- Leads a sample of oxygen from a gas cooler down to an analyser, which warns of hydrogen in it. The sample must arrive within seconds.
- Datum: the face of the cooler's tapping, a level stub 33.7 × 3.
- The analyser's neck, also 33.7 × 3, points up. It lies 630 out from the datum, along the stub's axis, and 2,301 below.
- The analyser weighs 2.5 kg and hangs from this pipe, which has no other support than the tapping.
- A beam of the stand reaches 580 out from the datum, between 1,841 and 2,041 below it.
- Flow: 20 l/min of damp oxygen at up to about 40 °C, at no more than 0.1 bar. The analyser passes condensate on.
- Yearly number: 20.

A late sample is a late alarm, so I want little volume and no pocket where water could collect. One pipe, 33.7 × 3, runs 630 level and then drops 2,301 to the analyser. Its 603 mm² of bore over 2.9 m hold 1.75 l, which 20 l/min renew in about 5 s. A pipe of 60.3 × 4 would take 3.6 times as long. Condensate runs down the drop with the gas.

Stainless 304 suits damp oxygen. The pipe is bent cold, with a single bend of radius 70, so the only welds are those at its ends.

It also carries the analyser. The drop and the analyser weigh about 8 kg and hang 630 from the tapping: 49 N·m, or 53 with the level run, on a section modulus of 2,040 mm³ gives 26 MPa, so no bracket is needed. The drop passes the stand's beam with 33 to spare.

The model, in FreeCAD:

```python
"""Sample pipe."""

from math import sqrt

import FreeCAD as App
import Part
from FreeCAD import Vector

DN25 = (33.7, 3, 70)
AXIS_Y = 6600
SEP_X = 12750
SEP_SIDE = 850
SEP_D = 1400
SEP_Z1 = 3905
HEAD_RISE = 1 - sqrt(0.9 ** 2 - 0.4 ** 2)  # of a torispherical head, in diameters
HEAD_SKIRT = 25  # its straight flange, which keeps the weld off the knuckle
SEP_TOP = SEP_Z1 + HEAD_SKIRT + HEAD_RISE * SEP_D
O2_Y = AXIS_Y - SEP_SIDE
O2_OUTLET = (-360, 480)
SAMPLE_Z = 130
SAMPLE_X = 13560
SAMPLE_Y = O2_Y + O2_OUTLET[0]
SAMPLE_PIPE = [(SEP_X + 180, SAMPLE_Y, SEP_TOP + SAMPLE_Z), (SAMPLE_X, SAMPLE_Y, SEP_TOP + SAMPLE_Z), (SAMPLE_X, SAMPLE_Y, 2030)]
route = SAMPLE_PIPE
size = DN25

d, wall, radius = size
start, corner, end = [Vector(*p) - Vector(*route[0]) for p in route]


def ring(origin, direction):
    circles = [Part.Wire(Part.makeCircle(r, origin, direction)) for r in (d / 2, d / 2 - wall)]
    return Part.makeFace(circles, "Part::FaceMakerBullseye")


# along x, round the bend, then down
bend_start = corner - Vector(radius, 0, 0)
bend_end = corner - Vector(0, 0, radius)
arc_center = bend_start - Vector(0, 0, radius)

level = ring(start, Vector(1, 0, 0)).extrude(bend_start - start)
bend = ring(bend_start, Vector(1, 0, 0)).revolve(arc_center, Vector(0, 1, 0), 90)
drop = ring(bend_end, Vector(0, 0, -1)).extrude(end - bend_end)

result = level.multiFuse([bend, drop]).removeSplitter()
Part.show(result)
```
